Please design the spindle that carries the glass code disc of an encoder and is driven by a small coupling.

All positions run from the encoder's mounting face, positive toward the disc. Two 6 mm bore bearings, each 6 wide, and a 1.5 spacer between their outer rings only fill −3 to 10.5; the rear one's inner ring must be stopped at 10.5. In front of them a wave washer, 0.8 high under its 8 N, is held by a DIN 6799 clip, size 5, 0.7 thick.

The coupling has a 6 mm bore and grips from −18 to −8, with an M4 set screw at −13. The body's opening behind the bearings is 16 mm wide up to 13.5, where a floor begins. The disc is 20 across, 1 thick, with a 5 mm bore; its near face belongs at 16.7. It is centred optically and glued. The circuit board starts at 19.5.

It turns at up to 1,500 rpm against bearing friction only, in air that may be damp. 1,500 yearly.

Loads are tiny, so accuracy decides. The spindle is turned from bar and the bearing seat ground to 5.99 mm, a slip fit in the 6 mm bearings and the coupling. Stainless 303 cuts freely and needs no plating, which would spoil that fit in damp air.

A collar of 8.5 mm stops the rear inner ring at 10.5 without touching the outer one. Beyond it a 12 mm table, from 14.5 to 16.7, gives the disc a flat seat and clears the floor by 1 mm.

The disc fits over a 4.95 mm peg. The 0.05 of play allows it to be centred before the glue sets. The peg ends at 18.1, 1.4 mm short of the board.

The clip's groove is 5 mm across and 0.8 wide, from −4.5 to −3.7, so the washer sits at its 0.8 height and preloads both bearings.

A flat 0.5 mm deep runs along the coupling's grip. The set screw's burr stays below the round, and the coupling still comes off.

The model, in OpenSCAD:

```openscad
// Encoder shaft.

$fn = 96;

FLANGE_T = 19;
YOKE_L = 137;
HOUSING_AT = FLANGE_T + YOKE_L;
HOUSING_L = 92;
REAR_AT = HOUSING_AT + HOUSING_L;
BELL_L = 56;
BELL_RECESS = 2;
BELL_AT = REAR_AT - BELL_RECESS;
ENCODER_AT = BELL_AT + BELL_L;
ENCODER_LIP = 3;
ENCODER_FLOOR = 13.5;
ENCODER_BEARING = [6, 19, 6];  // 626-2Z
CLIP_GROOVE = 5;  // DIN 6799
CLIP_T = 0.7;
CLIP_W = 0.8;
CLIP_WAVE_GAP = 0.8;
BEARING_SPACER = [13, 19, 1.5];  // DIN 988, between the outer rings only: the wave washer's force crosses both rows of balls
CLIP_Z = -ENCODER_LIP - CLIP_WAVE_GAP - CLIP_T;
CODE_DISC_BORE = 5;
CODE_DISC_T = 1;
CODE_DISC_Z = 16.7;
COUPLING_L = 24;
COUPLING_AT = 270;
COUPLING_GRIP = 10;
FLAT = 0.5;
JOURNAL = 0.01;  // taken off the bearings' bore, for a slip fit
ENCODER_SHOULDER = 2 * ENCODER_BEARING[2] + BEARING_SPACER[2] - ENCODER_LIP;
SPINDLE_TIP = COUPLING_AT + COUPLING_L - COUPLING_GRIP - ENCODER_AT;
SPINDLE_D = ENCODER_BEARING[0] - JOURNAL;
COLLAR_D = 8.5;
TABLE_D = 12;
TABLE_Z = ENCODER_FLOOR + 1;
PEG_D = CODE_DISC_BORE - 0.05;
PEG_END = CODE_DISC_Z + CODE_DISC_T + 0.4;
TIP_CHAMFER = 0.4;
CHAMFER = 0.2;  // collar and table
PEG_CHAMFER = 0.3;
eps = 0.01;

// The half section of the turned piece: radius, z.
module section() {
    polygon([
        [0, SPINDLE_TIP],
        // tip
        [SPINDLE_D / 2 - TIP_CHAMFER, SPINDLE_TIP],
        [SPINDLE_D / 2, SPINDLE_TIP + TIP_CHAMFER],
        [SPINDLE_D / 2, ENCODER_SHOULDER],
        // collar
        [COLLAR_D / 2 - CHAMFER, ENCODER_SHOULDER],
        [COLLAR_D / 2, ENCODER_SHOULDER + CHAMFER],
        [COLLAR_D / 2, TABLE_Z],
        // table
        [TABLE_D / 2 - CHAMFER, TABLE_Z],
        [TABLE_D / 2, TABLE_Z + CHAMFER],
        [TABLE_D / 2, CODE_DISC_Z - CHAMFER],
        [TABLE_D / 2 - CHAMFER, CODE_DISC_Z],
        // peg
        [PEG_D / 2, CODE_DISC_Z],
        [PEG_D / 2, PEG_END - PEG_CHAMFER],
        [PEG_D / 2 - PEG_CHAMFER, PEG_END],
        [0, PEG_END]
    ]);
}

// A plain ring or groove.
module band(inside, outside, z0, z1) {
    rotate_extrude()
        translate([inside / 2, z0])
            square([(outside - inside) / 2, z1 - z0]);
}

module spindle() {
    difference() {
        rotate_extrude() section();
        band(CLIP_GROOVE, SPINDLE_D + 1, CLIP_Z, CLIP_Z + CLIP_W);
        // flat for the coupling
        translate([ENCODER_BEARING[0] / 2 - FLAT, -SPINDLE_D / 2, SPINDLE_TIP - eps])
            cube([SPINDLE_D, SPINDLE_D, COUPLING_GRIP + eps]);
    }
}

spindle();
```
